Each side fin of a robotic fish is turned by a miniature servo screwed into the flank of an ABS housing. The servo's outer end must be closed against water and against liquid gel, which is poured round the housing.

Datum: the fin's axis, with height 0 at the flank on which the servo's ears bear.

- Servo: case 22 × 11, its near end 5.5 from the axis, 4.5 high. Collar 10 wide, up to 8.5, with a 5 mm gear bump beside it toward the far end.
- Ears: 32 × 5.5, with screw heads up to 3.3 high.
- Flank, to which this part is glued: from the axis it reaches 12.2 toward the servo's near end, 23.2 toward the far end and 6.8 to the front. Its front corner at the far end is cut away by 2.3 × 5.3. The opening for the servo's case is 22.6 × 11.6. A wall of the housing stands out from the flank 7 behind the axis.
- Horn: a 7 mm hub from height 9 outward, turning ±45°. It is sealed by an O-ring of 7 × 1.5.
- The fish's skin lies at about 11.4; the fin's root passes at 13.
- The gel's mould must be able to close on this part, so that the horn's opening stays free.
- 0.5 m of fresh water.
- Ten a year.

A bare horn hub in a moving fin is the leak path, so the seal's seat comes first. The neck holds a gland 9.5 mm wide and 2.3 deep. Round a 7 mm hub that leaves 1.25 for a 1.5 cord, a squeeze of 17%. A printed bore would not be true enough, so it is drilled after printing. A 0.3 lead-in helps the ring in.

The neck is 13 mm wide and 12.5 high. It passes the skin, gives the mould a round surface to close on, and ends 0.5 under the fin's root, which keeps the ring in place.

Below, the cap steps over ears, case and gear bump, with 1 mm of wall over most of it and rounded outer edges. The room for the case has 0.3 mm of play on each side. The cap can therefore be centred on horn and O-ring while its glue sets. Toward the housing's wall only 0.2 of this is free, since the cap's side lies 6.8 from the axis and the wall 7; if it touches there first, that side is filed by up to 0.1.

It is ABS, to glue to the housing, printed solid with the neck upright.

The model, in build123d:

```python
"""Fin servo cap."""

import math
from types import SimpleNamespace
from build123d import *

FIN_SERVO = SimpleNamespace(
    length=22, width=11, ears=32, ear_w=5.5, ear_t=1.5, pitch=28, across=0, hole=2.3, up=4.5, down=12.5, axis=5.5,
    collar=10, collar_h=4, gear=5, spline=4, teeth=21, spline_h=3, screw=2, wire=0.9, outlet=2.2)
FIN_HORN = SimpleNamespace(hub=7, height=5.5, t=1.5, d=18, arm=3.6, circle=14, holes=2, hole=1.2, floor=1.5, recess=4.2)  # stock nylon, two arms
FIN_Z = -4
SERVO_PLAY = 0.3
BLOCK_TOP = 19.2
GLAND_LEAD_IN = 0.3
CAP_WALL, CAP_EAR_H, CAP_EDGE_R = 1, 4.7, 0.8
NECK_D, NECK_H, NECK_BORE, NECK_DEPTH = 13, 12.5, 9.5, 2.3  # drilled for an O-ring 7 x 1.5, which runs greased on the horn's hub: 17% squeeze
NECK_POINT = NECK_BORE / 2 / math.tan(math.radians(118 / 2))
BOTTOM = (Align.CENTER, Align.CENTER, Align.MIN)
TOP = (Align.CENTER, Align.CENTER, Align.MAX)


def cap_outline():
    f = FIN_SERVO
    mid, half = f.axis - f.length / 2, f.width / 2 + SERVO_PLAY + CAP_WALL
    with BuildPart() as part:
        with BuildSketch():  # over the ears
            with Locations((mid, 0)):
                RectangleRounded(2 * (BLOCK_TOP - FIN_Z + mid), 2 * half, half - 2)
        extrude(amount=CAP_EAR_H)
        fillet(part.edges().group_by(Axis.Z)[-1], CAP_EDGE_R)
        with BuildSketch():  # over the case
            with Locations((mid, 0)):
                RectangleRounded(f.length + 2 * (SERVO_PLAY + CAP_WALL), 2 * half, 1.5)
        extrude(amount=f.up + SERVO_PLAY + CAP_WALL)
        fillet(part.edges().group_by(Axis.Z)[-1], CAP_EDGE_R)
        with Locations((-f.collar / 2 - f.gear * 0.15, 0, 0)):  # over the second gear
            Cylinder(f.gear / 2 + SERVO_PLAY + CAP_WALL, f.up + f.collar_h + SERVO_PLAY + CAP_WALL, align=BOTTOM)
        fillet(part.edges().group_by(Axis.Z)[-1], CAP_EDGE_R)
        Cylinder(NECK_D / 2, NECK_H, align=BOTTOM)  # the neck passes the skin, and centres the module in the mould
    return part.part


f = FIN_SERVO
mid, collar_top = f.axis - f.length / 2, f.up + f.collar_h + SERVO_PLAY
with BuildPart() as cap:
    add(cap_outline())
    with BuildSketch():  # loose on the servo's case: horn and O-ring are tried on, and centre the cap while the glue sets
        with Locations((mid, 0)):
            RectangleRounded(f.length + 2 * SERVO_PLAY, f.width + 2 * SERVO_PLAY, 0.5)
    extrude(amount=f.up + SERVO_PLAY, mode=Mode.SUBTRACT)
    with BuildSketch():
        with Locations((mid, 0)):
            RectangleRounded(f.ears + 1, f.ear_w + 0.6, 0.8)
    extrude(amount=CAP_EAR_H - CAP_WALL, mode=Mode.SUBTRACT)
    Cylinder(f.collar / 2 + SERVO_PLAY, collar_top, align=BOTTOM, mode=Mode.SUBTRACT)
    with Locations((-f.collar / 2 - f.gear * 0.15, 0, 0)):
        Cylinder(f.gear / 2 + SERVO_PLAY, collar_top, align=BOTTOM, mode=Mode.SUBTRACT)
    Hole(FIN_HORN.hub / 2 + SERVO_PLAY)
    with Locations((0, 0, NECK_H)):  # gland of the O-ring
        CounterSinkHole(NECK_BORE / 2, NECK_BORE / 2 + GLAND_LEAD_IN, NECK_DEPTH, 90)
        with Locations((0, 0, -NECK_DEPTH)):
            Cone(0, NECK_BORE / 2, NECK_POINT, align=TOP, mode=Mode.SUBTRACT)

result = cap.part
```
